- Floor of the head on a UV-C lamp tower. It carries the sensors and keeps the lamps' light and hot air out of the plastic cap above.
- Datum: the tower's axis, at this part's underside. The lamps end 8 mm below.
- Support: four M6 standoffs from below, at radius 130, at 57.5 degrees and every 90 on.
- Cap: inside radius 150.6. Four M4 screws go up into it at radius 133.7, from 67.5 degrees.
- Four radar detectors on top at radius 118, from 22.5 degrees, each with two M4 screws 44 apart. Their bases reach out to radius 129. They look outward and 35 degrees down from radius 137, 14 mm above their base, through an aerial 26 wide. Metal blocks them; a window will be bonded over any opening.
- Junction box in the middle: two M4 screws 76 apart, and two plugs downward within radius 13.
- 400 a year.

Everything here fixes to one level, so the part is a flat disc, laser-cut from 3 mm aluminium. It is left bright to throw the lamps' light and heat back down.

At 299 mm across, it leaves about 1 mm to the cap all round, which lets little light past.

The detectors decide the openings. A beam that starts 14 mm up and falls at 35 degrees travels 20 mm outward before it reaches the disc's level, and by then it is past the rim. A closed hole would leave a strip of metal along the rim, in the way of the beam's lower half. Each detector therefore gets a notch that is open to the edge, 56 mm wide and starting at radius 130. That leaves 15 mm beside the aerial for the beam to spread.

The screws for sensors and standoffs go into clinch nuts, as 3 mm of soft sheet holds threads poorly. The cap's four holes are plain, 5 mm for M4, to allow for the formed cap's tolerance. A 32 mm hole in the middle passes the box's plugs.

CAD program (CadQuery, mm):

```python
"""Sensor carrier. It keeps the lamps' light and hot air out of the cap. Each detector looks down through a notch."""

import math
import cadquery as cq

WIDE = {3: 3.6, 4: 5, 5: 6.5, 6: 7.5}  # clearance holes by screw size, wide enough for a formed cap's tolerance
CLINCH_HOLE = {3: 4.2, 4: 5.4, 6: 8.7}
SHEET = 3  # thickness of the disc
WALL = 3
DRAFT = 4
CAP_D = 308
CAP_Z = 1618
BOSS_REACH = 17
EAR = 12
SENSOR_HUB = (64, 44, 18)
DETECTOR = (32, 22, 56)
MAST_TOP = 1584
LAMP_PLATE_T = 6
HEAD_Z = MAST_TOP + LAMP_PLATE_T
LAMPS = 8
CARRIER_D, HEAD_POST_H, HEAD_POST_R, HEAD_POST_ANGLE = 299, 30, 130, 57.5
CARRIER_Z = HEAD_Z + HEAD_POST_H
CARRIER_TOP = CARRIER_Z + SHEET
DETECTOR_R, CAP_BOSS_ANGLE, HUB_OPENING = 118, 67.5, 32
NOTCH_R = 130
NOTCH_W = 56


def tan(degrees):
    return math.tan(math.radians(degrees))


CAP_INSIDE = CAP_D / 2 - WALL - (CARRIER_TOP - CAP_Z) * tan(DRAFT)
DETECTOR_EARS = DETECTOR[0] + EAR

notches = (
    cq.Workplane("XY")
    .polarArray(NOTCH_R + NOTCH_W / 2, 0, 360, 4)
    .rect(NOTCH_W, NOTCH_W)
    .extrude(SHEET)
)

# notches and detector screws are laid out on the axes, then turned to their place between the lamps
blank = (
    cq.Workplane("XY")
    .circle(CARRIER_D / 2)
    .extrude(SHEET)
    .cut(notches)
    .edges("|Z")
    .fillet(2)
    .rarray(2 * DETECTOR_R, DETECTOR_EARS, 2, 2)
    .circle(CLINCH_HOLE[4] / 2)
    .cutBlind(SHEET)
    .rarray(DETECTOR_EARS, 2 * DETECTOR_R, 2, 2)
    .circle(CLINCH_HOLE[4] / 2)
    .cutBlind(SHEET)
    .rotate((0, 0, 0), (0, 0, 1), 180 / LAMPS)
)

plate = (
    blank
    .pushPoints([(0, 0)])
    .circle(HUB_OPENING / 2)
    .cutBlind(SHEET)
    .polarArray(CAP_INSIDE - BOSS_REACH, CAP_BOSS_ANGLE, 360, 4)
    .circle(WIDE[4] / 2)
    .cutBlind(SHEET)
    .polarArray(HEAD_POST_R, HEAD_POST_ANGLE, 360, 4)
    .circle(CLINCH_HOLE[6] / 2)
    .cutBlind(SHEET)
    .rarray(SENSOR_HUB[0] + EAR, 1, 2, 1)
    .circle(CLINCH_HOLE[4] / 2)
    .cutBlind(SHEET)
)

result = plate
```
